- Carries the axle of a robot's driven wheel, so that the gearhead behind it feels torque only.
- Datum: outer face of the steel mounting plate, measured outward along the axle, in mm.
- Gearhead: its 50 mm pilot stands 3 out of the plate; four M6 threads in a square on a 70 circle.
- Two sealed bearings, 15 x 32 x 9, at 31 to 40 and 52 to 61, with a spacer between.
- The axle's collar, 20 in diameter, ends at 31.
- Wheel: centre plane at 67; hollow from 47 to 70, 57 in radius; its 20 mm hub starts at 61 and widens to 34 at 66.
- Load at the tyre: 320 N radial, 133 N forward.
- 120 needed a year, for indoor use.

Axle and gearhead shaft must share one line. The recess for the pilot, 50 H7, and the bearing bore, 32 H7, are therefore cut in one chucking, in 6061 bar. Turning suits the shape; only the four screw holes are drilled afterwards.

The flange, 86 x 10, takes M6 screws that pass through the plate into the gearhead. From it a 46 mm nose reaches into the hollow wheel and ends at 64. That puts the outer bearing's centre 10.5 from the wheel's. The two loads together make 347 N, so with the bearings 21 apart it carries 347 x 31.5 / 21 = 520 N.

A 3 mm lip at the outer end stops the bearings; its 27 mm bore clears the hub. A circlip in a 33.7 mm groove closes the inner end, with 0.3 of room so that it always snaps in.

At the groove the wall is still over 6 mm.

The part in OpenSCAD (millimetres):

```openscad
// Bearing housing. Its axis is z, outward; the plate's outer face, the brief's datum, lies at z = 133.

$fn = 180;

CORNERS = [[-1, -1], [1, -1], [-1, 1], [1, 1]];
GEAR_FACE = 128;
GEAR_PILOT = 50;
GEAR_PILOT_LENGTH = 8;
GEAR_CIRCLE = 70;
GEAR_SCREWS = [for (s = CORNERS) s * GEAR_CIRCLE / sqrt(8)];
SWING_T = 5;
HOUSING_X = GEAR_FACE + SWING_T;
HOUSING_FLANGE = 86;
HOUSING_FLANGE_T = 10;
HOUSING_NOSE = 46;
HOUSING_LIP = 3;
LIP_BORE = 27;
BEARING_D = 32;
BEARING_W = 9;
BEARINGS = [164, 185];
HUB_X = BEARINGS[1] + BEARING_W;
CLIP_GROOVE = [33.7, 1.3];  // DIN 472; bearings and spacer have 0.3 of room between groove and lip
GROOVE_X = BEARINGS[0] - 0.3;

// Cylinders along z, for holes.
module pegs(spots, d, low, high) {
    for (p = spots)
        translate([p[0], p[1], low])
            cylinder(d = d, h = high - low);
}

HOUSING_END = HUB_X + HOUSING_LIP;
PILOT_FLOOR = GEAR_FACE + GEAR_PILOT_LENGTH + 1;

groove = GROOVE_X - CLIP_GROOVE[1];

module housing() {
    difference() {
        rotate_extrude()
            polygon([
                [GEAR_PILOT / 2 + 0.5, HOUSING_X],
                [HOUSING_FLANGE / 2, HOUSING_X],
                [HOUSING_FLANGE / 2, HOUSING_X + HOUSING_FLANGE_T],
                [HOUSING_NOSE / 2, HOUSING_X + HOUSING_FLANGE_T],
                [HOUSING_NOSE / 2, HOUSING_END - 1],
                [HOUSING_NOSE / 2 - 1, HOUSING_END],
                [LIP_BORE / 2, HOUSING_END],
                [LIP_BORE / 2, HUB_X],
                [BEARING_D / 2, HUB_X],
                [BEARING_D / 2, GROOVE_X],
                [CLIP_GROOVE[0] / 2, GROOVE_X],
                [CLIP_GROOVE[0] / 2, groove],
                [BEARING_D / 2, groove],
                [BEARING_D / 2, PILOT_FLOOR + 1],
                [BEARING_D / 2 + 1, PILOT_FLOOR],
                [GEAR_PILOT / 2, PILOT_FLOOR],
                [GEAR_PILOT / 2, HOUSING_X + 0.5]
            ]);
        pegs(GEAR_SCREWS, 6.6, HOUSING_X - 1, HOUSING_X + 20);
    }
}

housing();
```
